An exoskeleton's left waist arm is a bent metal core under an outer cover, with wiring beside the core. The side toward the wearer is still open; this part closes it. 60 a year.

All sizes from the hip axis (forward, up) and outward from the body's middle:
- Core, inner face: flat at 205 mm out, from the hip to 90 mm behind it; then a quarter turn of 51.5 mm radius; then flat across the back, 141.5 mm behind the axis.
- Cover: its rim runs from 10 mm ahead of the axis round to 119 mm out at the back. Upper edge 165 mm up in front, rising to 186 at the back; lower edge 82 to 86.
- M3 threads in the core at (−65, 136), and 14.2 mm into the turn, measured along the inner face, at the same height.
- A housing screw at (−83, 142) must be reachable with the arm closed.
- The arm slides 13 mm each way past the pack's side, 134 mm out. The setting must be readable there.
- Clothing rubs on it; no other load.

This is a skin that follows a bent core and meets a cover whose edges rise and fall. It carries nothing, so shape decides: sintered PA12 gives the bend, the curving edges and the sunk scale without a tool, which suits 60 a year, and it is filled and painted for a smooth face against clothing.

The skin is about 2.5 mm thick and lies directly on the core. Its upper and lower edges follow the cover's rim and are rounded to 1.5 mm on the wearer's side. The front end is rounded likewise: left square, it would have a sharp edge about 81 mm long where clothing rubs. The rear end stays inside the pack and may remain square. Two countersunk M3 screws hold it, set 0.25 mm below the surface so that they don't catch. A 7.5 mm hole lets the housing's screw and its key through, so the hip can be opened without taking the liner off.

The width scale is sunk into the stretch across the back, on the wearer's side, 0.5 mm deep: five marks at 5 mm steps, the middle one longer. The pack's side edge is the pointer, so no separate label is needed.

The model, in CadQuery:

```python
"""Waist liner L.

Drawn as the right one, from the hip axis: X forward, Y up, Z outward from the body's middle.
The last step mirrors it, so that X runs rearward in the finished left part.
"""

import math
from itertools import accumulate
import cadquery as cq

WAIST_TRAVEL = (-13, 13)
CLEAR = {3: 3.4, 4: 4.5, 5: 5.5, 6: 6.6}
SUNK_HEAD = {3: 6.72, 4: 8.96, 5: 11.2, 6: 13.44}  # ISO 10642
TICK_STEP, TICK_WIDE, TICK_DEEP, TICK_LONG = 5, 0.8, 0.5, (2.5, 4)  # the slides' scales


class Wrap:
    """A plate that runs along the body's side, turns a quarter round it and goes on behind it; s runs along its middle."""

    def __init__(self, x, z, radius, thick):
        self.x, self.z, self.radius = x, z, radius
        self.middle = radius + thick / 2
        self.end = x - self.middle * math.pi / 2
        self.inner = z + radius
        self.front = radius - x

    def behind(self, z):
        return self.end - (self.z - z)

    def turn(self, s):
        return min(max((self.x - s) / self.middle, 0), math.pi / 2)

    def normal(self, s):
        return cq.Vector(-math.sin(self.turn(s)), 0, math.cos(self.turn(s)))

    def point(self, s, y, depth):
        turn = self.turn(s)
        along = cq.Vector(math.cos(turn), 0, math.sin(turn)) * (s - self.x + turn * self.middle)
        return cq.Vector(self.x, y, self.z) + self.normal(s) * (self.radius + depth) + along


PACK_HALF = 134
WAIST = Wrap(-90, 153.5, 51.5, 6)
WAIST_Y = (86, 186)
# s, top, low
WAIST_ROWS = [(WAIST.behind(119), WAIST_Y[1], WAIST_Y[0]), (WAIST.end, WAIST_Y[1], WAIST_Y[0]), (-130, 184, 84), (-90, 181, 82), (-40, 177, 82), (10, 165, 84)]
HIP_SHELL_SCREWS = [(-53, 62), (-83, 142), (17.5, 148), (27, 100)]
LINER = 2.5
LINER_SUNK = 0.25
LINER_EDGE = 1.5  # radius of the liner's edges on the wearer's side
LINER_SCREWS = [(-65, 136), (-105, 136)]


def countersink(d, face, end):
    """Clearance hole for an ISO 10642 screw, from the face that takes the head."""
    head, shank = SUNK_HEAD[d] / 2, CLEAR[d] / 2
    return (
        cq.Workplane("XZ")
        .polyline([(0, face - 1), (head, face - 1), (head, face), (shank, face + head - shank), (shank, end), (0, end)])
        .close()
        .revolve(360, (0, 0), (0, 1))
    )


def ticks(travel, start, depth):
    """A slide's scale, whose zero stands at the pack's side; every fourth tick is long."""
    scale = cq.Workplane("ZY").workplane(offset=start)
    for k in range(math.ceil(travel[0] / TICK_STEP), math.floor(travel[1] / TICK_STEP) + 1):
        long = TICK_LONG[k % 4 == 0]
        scale = scale.moveTo(PACK_HALF + k * TICK_STEP, WAIST_SCALE_Y + long / 2).rect(TICK_WIDE, long)
    return scale.extrude(depth)


def eased(rows, count):
    """Rows at even steps, on curves that pass through the given ones and never overshoot them."""
    steps = [(math.dist(a[:2], b[:2]) + math.dist(a[::2], b[::2])) / 2 for a, b in zip(rows, rows[1:])]
    rates = [[(v - u) / h for u, v in zip(a, b)] for a, b, h in zip(rows, rows[1:], steps)]
    slopes = [rates[0], *([2 * p * q / (p + q) if p * q > 0 else 0 for p, q in zip(a, b)] for a, b in zip(rates, rates[1:])), rates[-1]]
    marks, out = [0, *accumulate(steps)], []
    for i in range(count):
        s = marks[-1] * i / (count - 1)
        k = min(sum(mark <= s for mark in marks) - 1, len(steps) - 1)
        h, t = steps[k], (s - marks[k]) / steps[k]
        out.append([(1 + 2 * t) * (1 - t) ** 2 * a + t * (1 - t) ** 2 * h * p + t * t * (3 - 2 * t) * b + t * t * (t - 1) * h * q
                    for a, b, p, q in zip(rows[k], rows[k + 1], slopes[k], slopes[k + 1])])
    return out


def link_skin(wrap, rows, count):
    """The liner that closes the channel of a link's cover, lofted along the wrap."""
    rows = eased(rows, count)
    level, rim, wires = -LINER, -0.03, []
    for k, (s, top, low) in enumerate(rows):
        wide = top - low
        before, after = rows[max(k - 1, 0)], rows[min(k + 1, count - 1)]
        # the rounding's reach along the section, where the edge runs aslant
        near, far = (LINER_EDGE * min(math.dist(before[::i], after[::i][:2]) / (after[0] - before[0]), 2) if i == 2
                     else LINER_EDGE * min(math.dist(before[:2], after[:2]) / (after[0] - before[0]), 2) for i in (1, 2))

        def at(t, depth):
            return wrap.point(s, top - t, depth)

        def run(t0, t1, depth, spans=8):
            return cq.Edge.makeSpline([at(t0 + (t1 - t0) * i / spans, depth) for i in range(spans + 1)], parameters=list(range(spans + 1)))

        def rise(t, d0, d1):
            return cq.Edge.makeLine(at(t, d0), at(t, d1))

        def corner(t, reach, angles):
            return cq.Edge.makeThreePointArc(*(at(t + reach * (1 - math.cos(math.radians(w))), level + LINER_EDGE * (1 - math.sin(math.radians(w)))) for w in angles))

        wires.append(cq.Wire.assembleEdges([
            rise(0, rim, level + LINER_EDGE),
            corner(0, near, (0, 45, 90)),
            run(near, wide - far, level),
            corner(wide, -far, (90, 45, 0)),
            rise(wide, level + LINER_EDGE, rim),
            run(wide, 0, rim),
        ]))
    return cq.Workplane(obj=cq.Solid.makeLoft(wires))


def on_wrap(wrap, s, y):
    """The plane on a core's inner face at a point, looking outward."""
    return cq.Plane(wrap.point(s, y, 0), cq.Vector(0, 1, 0).cross(wrap.normal(s)), wrap.normal(s))


WAIST_SCALE_Y = 168
SHELL_ACCESS, ACCESS_D = HIP_SHELL_SCREWS[1:2], 7.5  # this screw of the hip's shells comes out through the arm


def front_rounding():
    """What is cut off the front end to round its edge toward the wearer, seen from above."""
    x, z = WAIST_ROWS[-1][0] - LINER_EDGE + 0.01, WAIST.inner - LINER + LINER_EDGE - 0.01  # 0.01 outward, so that the arc crosses both faces
    r = LINER_EDGE
    return (
        cq.Workplane("XZ", origin=(x, 0, z))
        .moveTo(r, 0)
        .threePointArc((r * math.sqrt(0.5), -r * math.sqrt(0.5)), (0, -r))
        .lineTo(0, -2 * r)
        .lineTo(2 * r, -2 * r)
        .lineTo(2 * r, 0)
        .close()
        .extrude(-WAIST_Y[1])
    )


def make_waist_liner_r():
    liner = link_skin(WAIST, WAIST_ROWS, count=40)
    liner = liner.cut(front_rounding())  # clothing rubs here
    screw = countersink(3, LINER_SUNK - LINER, 1).val()
    for s, y in LINER_SCREWS:
        liner = liner.cut(cq.Workplane(obj=screw.moved(cq.Location(on_wrap(WAIST, s, y)))))
    access = cq.Workplane("XY").workplane(offset=WAIST.inner - 4).pushPoints(SHELL_ACCESS).circle(ACCESS_D / 2).extrude(5)
    liner = liner.cut(access)
    return liner.cut(ticks(WAIST_TRAVEL, WAIST.front - LINER - 1, 1 + TICK_DEEP))  # read at the pack's side


result = make_waist_liner_r().mirror("YZ")
```
